An air cylinder is mounted on a flange that stands out square from a long steel web, and this part must keep the flange from bending. The flange is 12 mm thick and 80 mm high. The cylinder's axis is 48 mm from the web's face and at mid-height of the flange, and its 75 mm square barrel runs back alongside the web. The pull reaches 1680 N. The web continues for more than 300 mm behind the flange, and its face extends at least 6 mm below the flange's lower edge. The bracket moves with a robot's head, so it should stay light. Thirty are needed a year.

The pull acts 48 mm from the web, so it bends the flange with 1680 x 0.048 = 81 N m. A rib in the plane of that bending is the lightest cure, and only 2.5 mm are free between the barrel and the flange's lower edge. I therefore put the rib under the flange, where it passes below the barrel.

It is a 6 mm plate of S235, laser-cut and welded to web and flange. A fillet in the corner behind the flange would hold the barrel off, as only 2.5 mm are free there. The flange's seam therefore runs along the front, where both plates are flush, in a 3 mm bevel ground on the rib's upper edge, and round the rib's outer end. At the flange it is 86 mm wide, which spans the barrel's full width, and it keeps that width for the flange's 12 mm of thickness. From there it tapers to 12 mm over the remaining 208 mm.

The long edge on the web spreads the moment: along a seam of 220 mm the couple's arm is two thirds of that, 147 mm, so 81 N m is a couple of only 0.55 kN. The blunt 12 mm end leaves room to finish the weld without burning away a point.

The part in build123d (millimetres):

```python
"""Cylinder rib."""

from types import SimpleNamespace as Sizes
from build123d import *

CLAMP = Sizes(y=130, z=2190, front=1075, t=10, flange=12, h=80, edge=6)  # flange: its thickness, the only one of these used here
CLAMP_RIB = Sizes(l=220, w=86, tip=12, t=6)
Z = Vector(0, 0, 1)


def bracket_plate(corners, t, r=0):
    with BuildSketch(mode=Mode.PRIVATE) as outline:
        Polygon(*corners, align=None)
        if r:
            fillet(outline.vertices(), r)
    extrude(outline.sketch, t, dir=Z)


with BuildPart() as rib:
    bracket_plate([(0, 0), (CLAMP_RIB.l, 0), (CLAMP_RIB.l, CLAMP_RIB.tip), (CLAMP.flange, CLAMP_RIB.w), (0, CLAMP_RIB.w)], CLAMP_RIB.t)

result = rib.part
```
